Each robot has two of these contacts under its nose; a dock's sprung pin presses on each to charge the battery. We need 100,000 a year.

Datum: centre of the contact, on the underside of the plastic floor.
- The floor is 3.9 mm thick here. Its flat platform measures 30 x 25 mm.
- Two slots, 1.6 x 5.4 mm, pass through it at x ±11.8 mm.
- A central opening, 7.5 x 6.5 mm, lets a lead reach the contact's back.
- The pin lands within 8 mm of the centre in x and y.
- Current is 0.6 A at 19 V.
- The contact scrapes over floors and meets damp, and must neither rattle nor catch on rug edges.

A thin flat contact at this volume suits a progressive die. I use 0.4 mm brass C260: it conducts, solders and folds well. Nickel plating keeps the face from tarnishing in the damp.

The flat face is 21.6 x 20 mm with 3 mm corners, so a pin 8 mm off centre in both directions still lands on metal.

Two tabs, 5 mm wide, rise through the slots and fold inward over 4.5 mm. They grip the 3.9 mm floor directly, so there is no screw head on the contact face. The bends have an inside radius of 0.4 mm, equal to the thickness, which soft brass takes without cracking. The face stands only 0.4 mm proud of the floor and its corners are round, so a rug edge finds little to catch on. The folded ends stop 7.5 mm from the centre, well clear of the lead's opening.

The model, in FreeCAD:

```python
"""Charging pad. The face lies on z = 0, so the brief's datum, the underside of the floor, is at z = 0.4; its two tabs are folded over inside the chassis."""

import FreeCAD as App
import Part
from FreeCAD import Vector
from math import pi, sin, tan

WALL = 2.5
BELLY_Z = 10
FLOOR_Z = BELLY_Z + WALL
PAD_L = 24
PAD_W = 20
PAD_T = 0.4
PAD_Z = 8.6
PAD_TAB_W = 5
PAD_TAB_L = 4.5


def outline(*corners):
    """A polygon; a third number rounds that corner."""
    points = [Vector(c[0], c[1], 0) for c in corners]
    spans = []
    for i, (x, y, *r) in enumerate(corners):
        p = points[i]
        if r and r[0]:
            u = (points[i - 1] - p).normalize()
            v = (points[(i + 1) % len(points)] - p).normalize()
            half = u.getAngle(v) / 2
            reach = r[0] / tan(half)
            middle = p + (u + v).normalize() * (r[0] / sin(half) - r[0])
            spans.append((p + u * reach, middle, p + v * reach))
        else:
            spans.append((p, p, p))
    edges = []
    for (start, middle, end), following in zip(spans, spans[1:] + spans[:1]):
        if start != end:
            edges.append(Part.Arc(start, middle, end).toShape())
        edges.append(Part.LineSegment(end, following[0]).toShape())
    return Part.Face(Part.Wire(edges))


def rect(x0, x1, y0, y1, r=0):
    return outline((x0, y0, r), (x1, y0, r), (x1, y1, r), (x0, y1, r))


def centred(w, h, r=0):
    return rect(-w / 2, w / 2, -h / 2, h / 2, r)


def straight(face, z0, z1):
    """Extrudes a face from z0 to z1."""
    return face.translated(Vector(0, 0, z0)).extrude(Vector(0, 0, z1 - z0))


PAD_BEND_R = 0.4


def pad_tab_height():
    """How high a tab stands before it is folded."""
    outer = PAD_BEND_R + PAD_T
    return FLOOR_Z - PAD_Z + 2 * PAD_T + PAD_TAB_L - 2 * outer + pi / 2 * (PAD_BEND_R + PAD_T / 2)


folded = True

x, t, r, top = PAD_L / 2, PAD_T, PAD_BEND_R, FLOOR_Z - PAD_Z + 2 * PAD_T
fold = [(x, top, r + t), (x - PAD_TAB_L, top), (x - PAD_TAB_L, top - t), (x - t, top - t, r)]
tab = straight(outline((x - 3, 0), (x, 0, r + t), *(fold if folded else [(x, pad_tab_height()), (x - t, pad_tab_height())]), (x - t, t, r), (x - 3, t)), -PAD_TAB_W / 2, PAD_TAB_W / 2)
tab = tab.rotated(Vector(0, 0, 0), Vector(1, 0, 0), 90)
plate = straight(centred(PAD_L - 2 * (r + t + 0.4), PAD_W, 3), 0, t)
pad = plate.multiFuse([tab, tab.rotated(Vector(0, 0, 0), Vector(0, 0, 1), 180)]).removeSplitter()

result = pad
Part.show(result)
```
